- The upright on the free side of a framed dog house door, 320 mm wide. It carries the bolt.
- Datum: its lower end, front face and outer edge.
- A top rail, 20 mm high and 30 deep, lies across its upper end at 340 mm.
- A middle rail of the same section meets its inner edge from 219 to 239 mm.
- Below the middle rail, boards 12 mm thick fill the door, flush with the front. Their ends have tongues 5.8 mm thick and 5.5 long, flush with the back. The lowest is to tie the uprights together; the others must be free to swell.
- Above it is a grille, at least 260 mm wide between the uprights.
- The bolt has a 1.5 mm plate and two 3 × 16 screws, 9 mm from the outer edge, at 207 and 225 mm.
- The shut door meets a stop 30 mm behind the front face.
- A dog pushes outward with up to 200 N. Outdoors; 3,000 a year.

The stop and the rails set the depth at 30. A width of 20 puts the bolt's screws 11 mm from the inner edge and leaves a 280 mm grille. Between the lower screw and the boards' groove, 3.5 mm of wood stays. The stile is planed cedar.

The boards, of which only the lowest is glued to the stile, lie in a groove 6 wide and 6 deep, 6 mm behind the face. It is open at the bottom and ends in the cutter's radius at 222 mm, behind the middle rail.

Each rail joint has two 6 mm dowel holes, 14 apart through the depth, so the rail can't twist. At the middle rail they sit at 232, 3 above its centre. On the centre, the holes would run into the bolt's upper screw; here 2.5 mm of wood stays between them.

The bolt's pilots are 15 deep, half the stile's depth.

The part in CadQuery (millimetres):

```python
"""Bolt stile. x runs up from its lower end and the front face is at z = 0.
y = 0 is the middle of its width, so the outer edge lies at y = 10."""

import cadquery as cq

THICK_BOARD = 12
FRAME_D = 30
DOORWAY_W = 326
SILL_Z = 102
DOOR_GAP = 3
DOOR_H = 360
STILE = 20
DOOR_W, DOOR_Z = DOORWAY_W - 2 * DOOR_GAP, SILL_Z + DOOR_GAP
STILE_X = (DOOR_W - STILE) / 2
STILE_L = DOOR_H - STILE
MID_RAIL_Z = 324
GROOVE_W = 6
GROOVE_D = 6
LEAF_T = 1.5
BOLT_X = -129
BOLT_Z = 321
BOLT_HOLES = [(x, y) for x in (-22, 22) for y in (9, -9)]
DOWEL_D, DOWEL_L, DOWEL_X = 6, 24, (-7, 7)
MID_DOWEL_Z = 337
SCREWS = {"Corner screw": (5, 35), "Wall screw": (3.5, 30), "Roof screw": (4, 45), "Door screw": (3, 16), "Flap screw": (3, 10)}


def pilots(screw, places, through):
    """Pilot holes for a screw that first passes through so much of other pieces."""
    d, length = SCREWS[screw]
    return cq.Workplane("XY").pushPoints(places).circle(round(0.7 * d, 1) / 2).extrude(-(length - through + 0.5))


def dowel_holes(plane, places):
    return cq.Workplane(plane).pushPoints(places).circle(DOWEL_D / 2).extrude(-(DOWEL_L / 2 + 0.5))


def edge_dowel_holes(xs, y, side, across=DOWEL_X):
    """In the stile's edge at y; side is the way that edge faces."""
    plane = cq.Plane(origin=(0, y, -FRAME_D / 2), xDir=(1, 0, 0), normal=(0, side, 0))
    return dowel_holes(plane, [(x, z) for x in xs for z in across])


side = -1

stile = cq.Workplane("YZ").center(0, -FRAME_D / 2).rect(STILE, FRAME_D).extrude(STILE_L)

groove = (  # stopped groove for the boards
    cq.Workplane("XZ", origin=(0, side * STILE / 2, 0))
    .center(0, GROOVE_W / 2 - THICK_BOARD)
    .slot2D(2 * (MID_RAIL_Z - DOOR_Z) + GROOVE_W, GROOVE_W)
    .extrude(side * GROOVE_D)
)

end = cq.Plane(origin=(STILE_L, 0, -FRAME_D / 2), xDir=(0, 1, 0), normal=(1, 0, 0))

result = (
    stile.cut(groove)
    .cut(edge_dowel_holes([MID_DOWEL_Z - DOOR_Z], side * STILE / 2, side))
    .cut(dowel_holes(end, [(0, z) for z in DOWEL_X]))
    .cut(pilots("Door screw", [(BOLT_Z + y - DOOR_Z, -STILE_X - BOLT_X - x) for x, y in BOLT_HOLES[:2]], LEAF_T))
)
```
